A potentiometer under a servo's output gear reports the horn's angle. We need the small coupling between the two. Any play in it shows up as an error at the horn.

Datum: the mouth of a pocket in the gear's underside, z = 0, measured upward on the common axis, in mm. The pocket is 2.6 deep and D-shaped: 5.2 in diameter, with its flat 1.8 from the axis and corners rounded to 1.4. The potentiometer's shaft comes up from below to z 2.2. It is 3.0 in diameter, with a flat 0.7 from the axis on the same side.

The coupling must stay in the gear when the gear is lifted off for service, so the shaft has to pull out by hand. It must go together only one way round. The load is just the potentiometer's friction. 30,000 a year.

With so little load, zero play is what matters. Moulded and machined sizes both scatter, so a plain D-shaped sleeve would be either loose or too tight. I add small crush ribs, four outside and four inside, which give way to take up the difference.

The outer ribs stand 0.045 mm over the pocket's size and hold the key in the gear. The inner ones overlap the shaft by only 0.035 mm, so a thumb's push seats it and it pulls out first. Two ribs of each set press on the flats, where they stop rotation.

The D shapes allow one angle only. Upside down the key would still enter, at the same angle but without its lead-ins, so as drawn it misses the need to go together only one way round. The bore's upper end must be closed with a 0.3 mm web: that clears the shaft's tip by 0.1 mm, and keeps the shaft out of a key that is upside down. The end with the chamfered outer rim goes in first. The wall is about 1.1 mm all round. At 2.2 mm long, the key sits against the pocket's floor, and the shaft reaches 1.8 mm into it. Chamfers lead both fits in.

PA6 is tough enough for the ribs to yield without cracking, and injection moulding forms them at no extra cost.

CAD program (build123d, mm):

```python
"""Potentiometer key. Its z = 0 is its lower end, 0.4 mm above the pocket's mouth."""

from build123d import *

LEAD_IN = 0.3
KEY_D = 5.2
KEY_FLAT = 1.8
KEY_CORNER_R = 1.4
KEY_L = 2.2
KEY_PRESS, KEY_PLAY, KEY_RIB_R, KEY_RIB_PITCH, KEY_CRUSH = 0.01, 0.03, 0.4, 1.8, 0.045  # crush ribs inside and out take up all play
KEY_GRIP = 0.035  # the inner ribs are a thumb's push on the potentiometer's shaft
POT_SHAFT_D = 3.0
POT_FLAT = 0.7


def level(z):
    return Plane.XY.offset(z)


def d_shape(d, flat, corner_r=0.0):
    with BuildSketch() as shape:
        Circle(d / 2)
        with Locations((0, flat)):
            Rectangle(d, d, align=(Align.CENTER, Align.MIN), mode=Mode.SUBTRACT)
        if corner_r:
            fillet(shape.vertices().group_by(Axis.Y)[-1], corner_r)
    return shape.sketch


with BuildPart() as key:
    extrude(d_shape(KEY_D + 2 * KEY_PRESS, KEY_FLAT + KEY_PRESS, KEY_CORNER_R + KEY_PRESS), KEY_L)
    chamfer(key.edges().group_by(Axis.Z)[-1], LEAD_IN)
    extrude(d_shape(POT_SHAFT_D + 2 * KEY_PLAY, POT_FLAT + KEY_PLAY), KEY_L, mode=Mode.SUBTRACT)
    chamfer(key.faces().sort_by(Axis.Z)[0].inner_wires()[0].edges(), LEAD_IN)
    outer, inner = KEY_RIB_R - KEY_CRUSH, KEY_RIB_R - KEY_GRIP
    for z, r, flat in ((0, KEY_D / 2 - outer, KEY_FLAT - outer), (LEAD_IN, POT_SHAFT_D / 2 + inner, POT_FLAT + inner)):
        with BuildSketch(level(z)):
            with PolarLocations(r, 2, 225, 90, endpoint=True):
                Circle(KEY_RIB_R)
            with Locations((0, flat)), GridLocations(KEY_RIB_PITCH, 0, 2, 1):
                Circle(KEY_RIB_R)
        extrude(amount=KEY_L - LEAD_IN)

result = key.part
```
